- Each jaw of a combat robot swings about 19° on one upright pin, which is this part.
- Datum: mid-height of the body, z up.
- The jaw holds the pin in 30 mm bores at z = 95 to 100 and -100 to -95. A 1 mm shim lies outside each.
- Frame bushes, also 30 mm, sit in links at z = 65.5 to 77.5 and -89 to -77.
- A set screw in the jaw bears on the shank at z = 86, so that the pin turns with the jaw.
- On one side an aerial plug, 20 mm across and 24 mm long, is pressed into the pin's top. Its 1.5 mm lead comes from inside the jaw at z = 45, through an insulating bush of 5.9 mm. Both pins are to be alike.
- The floor comes within 20 mm of the lugs' outer faces.
- A blow tilts the jaw with 1.9 kN m. A grip at the claw's root pulls the jaw sideways on the pin with 29 kN, shared by both lugs.
- The pin must come out for repairs. Grit, no regular greasing. Two a year.

The sideways pull decides: 14.5 kN at each lug, 26 mm from the upper link, is 377 N m, against 252 N m from the blow. A 29.9 mm shank with a 20 mm bore has a section modulus of 2,100 mm³, so it sees 180 MPa. Toughened 42CrMo4 carries that easily, which leaves room for the bore. The bore takes the aerial plug and lead, and saves about 0.5 kg a pin.

The pin is turned, drilled through, hardened to 38 HRC, ground on the shank for the bushes, and zinc plated.

A 40 mm head, 6 mm high, rests on the upper shim. At the bottom a groove takes a standard circlip for a 30 mm shaft, 202.3 mm below the head. That leaves 0.3 mm of play, and the pin drives out upward once the clip is off and the set screw slackened. On the aerial's side the lead is first unplugged in the jaw and drawn out at the top with the plug, or the upper link would shear it. Both ends stand 6 to 7 mm beyond the lugs, clear of the floor.

A 6 mm cross hole through one side, 56 mm below the head, lets the lead in. There the pin runs free between the links.

The part in CadQuery (millimetres):

```python
"""Hinge pin. From the underside of its head downward."""

import cadquery as cq

DEPTH = 190
TOP = DEPTH / 2
PIN_D, PIN_PLAY, PIN_BORE, PIN_HEAD, PIN_END = 30, 0.1, 20, (40, 6), 5
PIN_LEAD_D = 6
PIN_LEAD_Z = 45
SHIM = (PIN_D, 42, 1)  # DIN 988; the packs are chosen on the welded jaw, to leave CLIP_PLAY
CLIP_GROOVE = (28.6, 1.6)
CLIP_PLAY = 0.3
DOUBLER_T = 5
PIN_TOP = TOP + DOUBLER_T + SHIM[2]
PIN_GRIP = 2 * PIN_TOP + CLIP_PLAY


shank, grip = PIN_D - PIN_PLAY, PIN_GRIP
pin = (
    cq.Workplane("XY")
    .circle(PIN_HEAD[0] / 2)
    .extrude(PIN_HEAD[1])
    .faces("<Z")
    .workplane()
    .circle(shank / 2)
    .extrude(grip)
    .faces("<Z")
    .workplane()
    .circle(CLIP_GROOVE[0] / 2)
    .extrude(CLIP_GROOVE[1])
    .faces("<Z")
    .workplane()
    .circle(shank / 2)
    .extrude(PIN_END - CLIP_GROOVE[1])
    .faces("<Z")
    .workplane()
    .hole(PIN_BORE)
)
pin = pin.faces(">Z").edges().chamfer(1)
pin = pin.faces("<Z").edges(cq.selectors.RadiusNthSelector(-1)).chamfer(1)

lead = (
    cq.Workplane("YZ", origin=(0, 0, PIN_LEAD_Z - PIN_TOP))
    .circle(PIN_LEAD_D / 2)
    .extrude(PIN_D)
)

result = pin.cut(lead)
```
